One shaft runs through a robot's camera head, tilts the camera pods at both its ends, and brings them their cables. Positions are from its middle, left negative.

- Bearings 20 × 32 × 7, inner faces at ±44; lip seals with 20 mm bore at ±53 to ±58, exposed to rain.
- Worm wheel, 16 mm long, from −44 to −28: bore 22 mm, key 6 × 6 × 14.
- Encoder ring, 11 mm long, from 33 to 44: bore 22 mm, glued on.
- Pod plates from ±60 to ±74: bore 17 mm, low key 5 × 3 × 12, each held by an M17 × 1 nut 5 mm thick.
- Cables from inside the head: 4 mm and 2 mm to the left pod, 4 mm to the right.
- Torque: 8 N m at peak, and one pod may take it all.
- 100 a year.

The seals run directly on the shaft in the rain, so it is stainless 303, drilled and turned from both ends.

Diameters step down outward so that each part slides on from its own end: 26 mm in the middle, 22 for wheel and encoder ring, 20 for bearings and seals, 17 for the pods. The steps at −28 and 33 locate wheel and ring, and those at ±60 the pod plates. The threads run to ±82, 3 mm past the nuts.

A 10 mm bore takes the cables. They enter through one slot, 8 × 40 mm, in the thick middle. The cables come from the head, which does not tilt, and bend over the slot's edges whenever the shaft does. Sharp edges would cut into their jackets, so they are rounded to 1 mm, outside and in the bore.

The thinnest wall is under the pod keys: 8.5 − 1.9 − 5 = 1.6 mm. Counted as a plain tube of 13.2 and 10 mm, it sees about 26 MPa at 8 N m. The low keys matter here, since they are cut only 1.9 mm deep.

The part in build123d (millimetres):

```python
"""Tilt shaft. z runs from the left pod to the right one; both ends are threaded M17 x 1."""

import math
from build123d import *

ADD = Mode.ADD
CUT = Mode.SUBTRACT
LEAD_IN = 0.5
TIGHT = 0.01  # the press of the bearings' inner rings on the shaft, k6
KEYS = {12: (4, 4, 2.5, 1.8), 17: (5, 3, 1.9, 1.2), 22: (6, 6, 3.5, 2.8)}  # DIN 6885 by shaft, the low form on 17: width, height, depth in shaft and in hub
GEAR_SEAT = 22
GEAR_L = 16
RING_L = 11
TILT_BEARING_X = 44
TILT_SHAFT_END, TILT_BORE, TILT_END_D = 82, 10, 17
POD_PLATE_X = 60
POD_LUG_X = 74
PLANES = {"x": Plane.YZ, "y": Plane.XZ, "z": Plane.XY}
WAYS = {"x": Vector(1, 0, 0), "y": Vector(0, 1, 0), "z": Vector(0, 0, 1)}


def rect(u0, u1, v0, v1, r=0):
    return [(u0, v0, r), (u1, v0, r), (u1, v1, r), (u0, v1, r)]


def centred(w, h, r=0, at=(0, 0)):
    return rect(at[0] - w / 2, at[0] + w / 2, at[1] - h / 2, at[1] + h / 2, r)


def outline(points):
    """A sketch through corners (u, v); a third figure is the corner's radius, or its chamfer if negative."""
    at, runs = [Vector(*p[:2]) for p in points], []
    for k, p in enumerate(points):
        size = p[2] if len(p) > 2 else 0
        back, on = (at[k - 1] - at[k]).normalized(), (at[(k + 1) % len(at)] - at[k]).normalized()
        half = math.radians(back.get_angle(on)) / 2
        leg = size / math.tan(half) if size > 0 else -size
        crown = at[k] + (back + on).normalized() * (size / math.sin(half) - size) if size > 0 else None
        runs.append((at[k] + back * leg, crown, at[k] + on * leg))
    with BuildSketch() as sketch:
        with BuildLine():
            for (start, crown, end), after in zip(runs, runs[1:] + runs[:1]):
                if crown is not None:
                    ThreePointArc(start, crown, end)
                elif (end - start).length > 1e-6:
                    Line(start, end)
                if (after[0] - end).length > 1e-6:
                    Line(end, after[0])
        make_face()
    return sketch.sketch


def prism(axis, points, start, end, mode=ADD, on=Location()):
    """An outline extruded along an axis; its coordinates are the other two, in the order x, y, z."""
    sketch = outline(points) if isinstance(points, list) else points
    way = (Location((0, 0, 0), on.orientation) * Pos(WAYS[axis])).position
    extrude(on * Pos(WAYS[axis] * start) * PLANES[axis].location * sketch, amount=end - start, dir=way, mode=mode)


def turned(profile, mode=ADD):
    """An outline (radius, z) revolved about z."""
    revolve(Rot(0, 0, 180) * Plane.XZ.location * outline(profile), Axis.Z, mode=mode)  # the seam lies at -x, clear of the slot's rounded edges


def keyseat(d, z, length):
    w, _, deep, _ = KEYS[d]
    prism("x", centred(w, length, w / 2, (0, z)), d / 2 - deep, d, CUT)


TILT_KEYS = [(GEAR_SEAT, GEAR_L / 2 - TILT_BEARING_X, 14)] + [(TILT_END_D, side * (POD_PLATE_X + 6.5), 12) for side in (-1, 1)]  # shaft, middle and length

def end(side, collar):
    half = [(13, collar), (GEAR_SEAT / 2 - 0.01, collar), (GEAR_SEAT / 2 - 0.01, TILT_BEARING_X - 0.5, -0.4), (10 + TIGHT / 2, TILT_BEARING_X - 0.5), (10 + TIGHT / 2, POD_PLATE_X, -LEAD_IN), (TILT_END_D / 2 - 0.01, POD_PLATE_X),
            (TILT_END_D / 2 - 0.01, POD_LUG_X - 1), (7.7, POD_LUG_X - 1), (7.7, POD_LUG_X + 1), (TILT_END_D / 2, POD_LUG_X + 1), (TILT_END_D / 2, TILT_SHAFT_END, -0.7), (TILT_BORE / 2, TILT_SHAFT_END, -LEAD_IN)]
    return [(p[0], side * p[1], *p[2:]) for p in half]
with BuildPart() as shaft:
    turned(end(1, TILT_BEARING_X - RING_L) + end(-1, TILT_BEARING_X - GEAR_L)[::-1])
    for key in TILT_KEYS:
        keyseat(*key)
    prism("x", centred(8, 40, 4), 0, 15, CUT)  # the camera cables' way in
    fillet([e for e in shaft.edges().filter_by(Axis.X, reverse=True) if e.center().X > 0 and abs(e.center().Z) < 20.5], 1)  # its edges, outside and in the bore, as the cables bend over them

result = shaft.part
```
